Background: the muzzle of a table tennis robot is a barrel made of two half shells, split level through its axis. This part frames the muzzle. The player may also grip it to roll the head.

Requirements, measured from the barrel's front face:
- Pass a 40 mm ball that leaves slightly off centre.
- The barrel is 55 mm outside. Decorative film on the front leaves a round opening of 60 mm.
- Inside, the barrel has a lip of 47.6 mm bore, then a 50.6 mm bore. With its draft the lip is 2.1 mm thick at top and bottom and 1.6 mm at the split line. Ball rails begin 5 mm behind the face.
- The lip has two notches, 3.2 mm wide, at the split line.
- It must not turn in the barrel under 0.5 N m, nor come off.
- The shells are closed round it during assembly; no extra fasteners are wanted.
- 15,000 a year.

Since the shells close round it, the ring can hold itself with a groove. I mould it in ABS, with slides that form the groove from the sides.

The visible face is 59 mm across and 2.5 mm thick. It hides the 55 mm barrel's end and leaves 0.5 mm to the film all round. Behind it, a neck of 47.2 mm and a flange of 50 mm take the lip, 2.1 mm at its thickest, in a 2.4 mm groove. The flange ends 4.6 mm behind the face, short of the rails.

Two keys, 3 mm wide, bridge the groove and enter the notches. At 0.5 N m each carries about 0.5 / (2 x 0.024) = 10 N, on roughly 1.8 mm² of contact, as the lip is only 1.6 mm thick there: 6 N/mm², which ABS bears easily.

The bore widens from 42.6 mm at the back to 46 mm in front, so a ball that leaves off centre moves away from the wall. The front edges are rounded for the hand.

The model, in build123d:

```python
"""Spin ring."""

from math import acos, sin, tan
from build123d import *

BORE = 42
RING_R, RING_MOUTH, RING_T = 29.5, 23, 2.5
RING_NECK, RING_FLANGE, RING_KEY = 23.6, 25, 3


def level(z):
    """Sketch plane (x, y) at a height; depth runs up."""
    return Plane.XY.offset(z)


def outline(*corners):
    """A face through corners (u, v) or (u, v, radius)."""
    ends = []
    for before, corner, after in zip(corners[-1:] + corners[:-1], corners, corners[1:] + corners[:1]):
        at, radius = Vector(*corner[:2]), sum(corner[2:])
        a, b = (Vector(*before[:2]) - at).normalized(), (Vector(*after[:2]) - at).normalized()
        half = acos(a.dot(b)) / 2
        run = radius / tan(half)
        ends.append((at + a * run, at + (a + b).normalized() * (radius / sin(half) - radius) if radius else None, at + b * run))
    edges = []
    for (start, middle, end), following in zip(ends, ends[1:] + ends[:1]):
        if middle is not None:
            edges.append(Edge.make_three_point_arc(start, middle, end))
        if (following[0] - end).length > 1e-6:
            edges.append(Edge.make_line(end, following[0]))
    face = Face(Wire(edges))
    return face if face.normal_at().Z > 0 else -face


def rect(u0, u1, v0, v1, r=0):
    return outline((u0, v0, r), (u1, v0, r), (u1, v1, r), (u0, v1, r))


def prism(plane, face, depth, draft=0):
    """The face extruded from the plane; with draft it narrows on its way."""
    solid = Solid.extrude(face.face(), (0, 0, depth))
    if draft:
        walls = [f for f in solid.faces() if abs(f.normal_at().Z) < 0.5]
        solid = solid.draft(walls, Plane.XY, draft if depth > 0 else -draft)
    return solid.moved(plane.location)


def pad(plane, face, depth, draft=0):
    add(prism(plane, face, depth, draft))


def turned(*profile, axis=Axis.Z, arc=360):
    """A solid of revolution from corners (radius, place along the axis)."""
    plane = Plane.XY if axis == Axis.Y else Plane.XZ
    return Solid.revolve(outline(*profile).moved(plane.location), arc, axis)


with BuildPart() as ring:
    add(turned((RING_MOUTH, RING_T, 0.6), (RING_R, RING_T, 1), (RING_R, 0), (RING_NECK, 0), (RING_NECK, -2.4), (RING_FLANGE, -2.4), (RING_FLANGE, -4.6), (BORE / 2 + 0.3, -4.6)))
    for s in (1, -1):
        pad(level(0), rect(s * (RING_NECK - 0.5), s * (RING_FLANGE - 0.1), -RING_KEY / 2, RING_KEY / 2), -2.4)

result = ring.part
```
